A small planet gear spins on loose needle rollers inside a slot in its carrier. We need something at each end of the gear to keep the needles in and to stop them and the gear rubbing on the carrier's walls, which are tempered steel at about 30 HRC.

Take the pin's axis as datum. The pin is 6 mm in diameter. The needles are 2 mm thick and run in the gear's 10.01 mm bore. The gear's tooth roots lie on a 16.75 mm circle. The slot is 13.2 mm long and the gear 12 mm, so 0.6 mm is free at each end, including running play.

The spur teeth give no intended end thrust. Speed is about 2,100 rpm, in grease. Each gearbox has six, which makes 18,000 a year.

At 18,000 a year a small compound die pays. It cuts hole and rim in one stroke, so they are concentric.

O1 tool steel is hardened to resist the needle ends, then ground on both faces and tumbled.

A thickness of 0.5 mm at each end leaves 0.2 mm of total play in the slot. The 6.1 mm hole turns freely on the pin. The 13 mm outside covers the needles and overlaps the gear's face by 1.5 mm all round, yet stays well inside the tooth roots. A plain flat ring does the whole job, and it fits either way round.

The part in CadQuery (millimetres):

```python
"""Thrust washer."""

import cadquery as cq

WASHER_D, WASHER_BORE, WASHER_T = 13, 6.1, 0.5

result = (
    cq.Workplane("XY")
    .circle(WASHER_D / 2)
    .circle(WASHER_BORE / 2)
    .extrude(WASHER_T)
)
```
